- A small rocking jaw that grips a pallet's frame from inside. The pallet's plate presses it down, and that must push its tip outwards.
- Datum: its pivot, a 6 mm steel pin; x out, z up.
- It sits in an aluminium head: top face at z = 5, front face at x = 5, slot 13.2 mm wide with its floor at x = -5. A table lies at z = -14.
- At rest it is tipped up by 14 degrees, its tip 15 mm out. Pressed flat, its tip must be 16.2 mm out, and the head carries the weight.
- A spring 4.5 mm across pushes out from the slot's floor at z = -7.7, with 5.6 N when pressed.
- Side force from the frame: about 290 N on each of four pads while a 50 kg pallet is braked.
- It mustn't mark the frame, which is metal. 1,600 a year, eight to a unit, each with its own spring.

The tip has to swing out as it goes down, so it stands above the pivot as well as in front. The lip is at x = 16.2, z = 3. Tipped up by 14 degrees it draws back to 15.0, which gives 1.2 mm of grip.

The frame's push tends to lift the nose, with 290 x 3 / 15.6 = 56 N. Four pads make 223 N, less than the pallet's 490 N, so they stay down. All eight springs lift with only 22 N.

A stem works in the slot, where its draft leaves it 12.6 to 12.3 mm wide. In front of the head it widens to 28.6 mm, which spreads the contact. The tail meets the slot's floor at rest; pressed, the heel stays 0.4 mm clear, so the head takes the weight.

At 1,600 a year a small mould pays. PA6 with 30% glass is stiff, yet softer than the frame. The pad is cored from behind, with 1 degree of draft. Its front wall is 2.5 mm thick, but the stem's sides thin to 1.6 mm at the pin and 1.5 mm at the back. On the pin they bear 290 / (2 x 1.6 x 6) = 15 N/mm2, which is little for this plastic. A slide forms the 6.2 mm pin hole.

CAD program (FreeCAD, mm):

```python
"""Pad. A rocking jaw, drawn pressed flat, about its pin. The pallet's plate presses its nose down, which swings its lip out against the inside
of the pallet's frame: so it centres the pallet and drives it round. Its tail stops it at rest; pressed, its heel stays clear,
so that the heads bear the weight. It is cored out from behind."""

import math
import FreeCAD as App
import Part
from FreeCAD import Vector

PAD_ROCK = 14
HEAD_H = 19
PAD_SLOT_DEEP = 10
PIN_D = 6
PIN_IN = 5
PIN_PLAY = 0.2
PAD_W, PAD_STEM_W, PAD_WING_X, PAD_WING_Z = 28.6, 13, 7, -3.7
PAD_NOSE, PAD_LIP, PAD_FOOT = (15.6, PIN_IN), (16.2, 3), (4, -13)  # x outward and z up, from the pin
PAD_WALL, PAD_DRAFT, PAD_CORE_R, PAD_HEEL_GAP = 2.5, 1, 0.6, 0.4
SPRING_D = 4.5
SPRING_DROP = 7.7
SPRING_SEAT = 5.5

draft, rock, back = math.tan(math.radians(PAD_DRAFT)), math.radians(PAD_ROCK), PIN_IN - PAD_SLOT_DEEP
front = lambda z: PAD_LIP[0] + (z - PAD_LIP[1]) * (PAD_LIP[0] - PAD_FOOT[0]) / (PAD_LIP[1] - PAD_FOOT[1])
floor = lambda z: (front(z) - 1.25 * PAD_WALL, z)
seat = lambda z: ((SPRING_SEAT + z * math.sin(rock)) / math.cos(rock), z)
top = lambda x: (x, PAD_NOSE[1] - (PAD_NOSE[0] - x) * draft)
behind = lambda point, way: (back - 1, point[1] + way * (point[0] - back + 1) * draft)
wedge = lambda y0, y1, lean: [(back - 1, y0 - lean), (PAD_LIP[0], y0), (PAD_LIP[0], y1), (back - 1, y1 + lean)]
lean, ceiling = (PAD_LIP[0] - back + 1) * draft, PAD_NOSE[1] - PAD_WALL
tail = top((back + top(-4)[1] * math.sin(rock)) / math.cos(rock))
heel = (back + PAD_HEEL_GAP, PAD_FOOT[1] + (PAD_FOOT[0] - back) * draft)
sill, step, wing_sill = PAD_FOOT[1] + 2, SPRING_D / 2 - SPRING_DROP - 0.5, PAD_WING_Z + PAD_WALL
stem_pocket, wing_pocket = PAD_STEM_W / 2 - PAD_WALL + 0.3, (PAD_STEM_W / 2 + 0.4, PAD_W / 2 - PAD_WALL)


def prism(points, direction):
    return Part.Face(Part.makePolygon(points + points[:1])).extrude(direction)


def feature(side_view, plan_view):
    side = prism([Vector(x, -PAD_W, z) for x, z in side_view], Vector(0, 2 * PAD_W, 0))
    plan = prism([Vector(x, y, -HEAD_H) for x, y in plan_view], Vector(0, 0, 2 * HEAD_H))
    return side.common(plan).removeSplitter()


stem = feature([tail, (back + PAD_HEEL_GAP, 0.6), heel, PAD_FOOT, PAD_LIP, PAD_NOSE],
               wedge(-PAD_STEM_W / 2, PAD_STEM_W / 2, -lean))
wings = feature([top(PAD_WING_X), (PAD_WING_X + 0.4, PAD_WING_Z + 0.1), (front(PAD_WING_Z), PAD_WING_Z), PAD_LIP, PAD_NOSE],
                wedge(-PAD_W / 2, PAD_W / 2, -lean))
pad = stem.fuse(wings).removeSplitter()

pockets = [  # side view, plan view
    ([behind(seat(sill), -1), seat(sill), seat(step), floor(step + 0.2), floor(ceiling), behind(floor(ceiling), 1)],
     wedge(-stem_pocket, stem_pocket, lean)),
    *[([behind(floor(wing_sill), -1), floor(wing_sill), floor(ceiling), behind(floor(ceiling), 1)], wedge(y0, y1, lean))
      for y0, y1 in (wing_pocket, (-wing_pocket[1], -wing_pocket[0]))]]
for side_view, plan_view in pockets:
    pocket = feature(side_view, plan_view)
    pocket = pocket.makeFillet(PAD_CORE_R, [e for e in pocket.Edges if e.CenterOfMass.x > back])
    pad = pad.cut(pocket)

pin_hole = Part.makeCylinder((PIN_D + PIN_PLAY) / 2, PAD_W, Vector(0, -PAD_W / 2, 0), Vector(0, 1, 0))
result = pad.cut(pin_hole).removeSplitter()
Part.show(result)
```
